- Supports the autopilot box of an unmanned helicopter above its tail boom.
- Datum: centre of the box in plan; x along the boom; z = 0 at the tops of the boom clamps.
- Below: two boom clamps with upright M3 threads at x = ±49, y = ±10.
- Above: four rubber isolators, 10 mm across and 12 mm high, at x = ±38, y = ±48. They have M3 threads underneath, and the box, 84 mm along x and 104 mm across, sits directly on them.
- Load: box and leads, 0.3 kg, at 14 g in a hard landing, 41 N.
- The isolators do the damping; the support itself should be stiff and light.
- 0 to 40 °C, dry. Fifty are needed a year.

The clamps offer four threads close to the boom, and the isolators stand far outside them. A flat plate bridges the two. I laser-cut it from 2 mm 6061-T6.

It measures 110 × 108 mm and tapers toward the clamps, where no width is needed. A 64 × 84 mm window takes out the middle, which carries nothing. What remains is a frame: 12 mm strips along the sides and 23 mm strips across the ends.

The end strips do the work. In a hard landing each isolator presses with 10 N, 38 mm outside the nearest clamp screw. Through the screw hole the strip is 19.6 mm wide, so 380 N mm over 13 mm³ gives 29 MPa, a tenth of the alloy's yield.

The clamp screws go in from above, just beyond the box's ends. The isolators' screws come from below. The shelf can thus be joined to the box on the bench first.

CAD program (OpenSCAD, mm):

```openscad
// Autopilot shelf.

$fn = 96;

PLATE = 2;
SADDLE_X = [126, 224];
PILOT_X = 175;
PILOT_SCREWS = [38, 48];
PILOT_FEET = PILOT_SCREWS;
PILOT_SHELF_SCREWS = 10;
BOTH = [1, -1];
CLEAR = 3.4;  // M3
eps = 0.01;

function unit(v) = v / norm(v);

function corners(a, b) = [for (i = BOTH, j = BOTH) [i * a, j * b]];

// Corners of the half on +y, and their mirror images.
function both_sides(points) = concat(
    points,
    [for (i = [len(points) - 1 : -1 : 0]) [points[i][0], -points[i][1], points[i][2]]]
);

// A convex face through corners [x, y, radius].
module outline(points) {
    n = len(points);
    spots = [for (p = points) [p[0], p[1]]];
    hull()
        for (i = [0 : n - 1]) {
            r = points[i][2];
            back = unit(spots[(i + n - 1) % n] - spots[i]);
            on = unit(spots[(i + 1) % n] - spots[i]);
            half_angle = acos(back * on) / 2;
            translate(spots[i] + unit(back + on) * r / sin(half_angle))
                circle(r);
        }
}

module window(x0, x1, y0, y1, r) {
    translate([x0 + r, y0 + r])
        offset(r)
            square([x1 - x0 - 2 * r, y1 - y0 - 2 * r]);
}

PILOT_SHELF_HOLES = [for (x = SADDLE_X, side = BOTH) [x - PILOT_X, side * PILOT_SHELF_SCREWS]];

x = PILOT_FEET[0] + 6;
y = PILOT_FEET[1] + 6;
half = [[-55, 15, 4], [-x, y, 6], [x, y, 6], [55, 15, 4]];

difference() {
    linear_extrude(PLATE)
        outline(both_sides(half));

    for (p = concat(PILOT_SHELF_HOLES, corners(PILOT_FEET[0], PILOT_FEET[1])))
        translate([p[0], p[1], -eps])
            cylinder(d = CLEAR, h = PLATE + 2 * eps);

    translate([0, 0, -eps])
        linear_extrude(PLATE + 2 * eps)
            window(12 - x, x - 12, 12 - y, y - 12, 8);
}
```
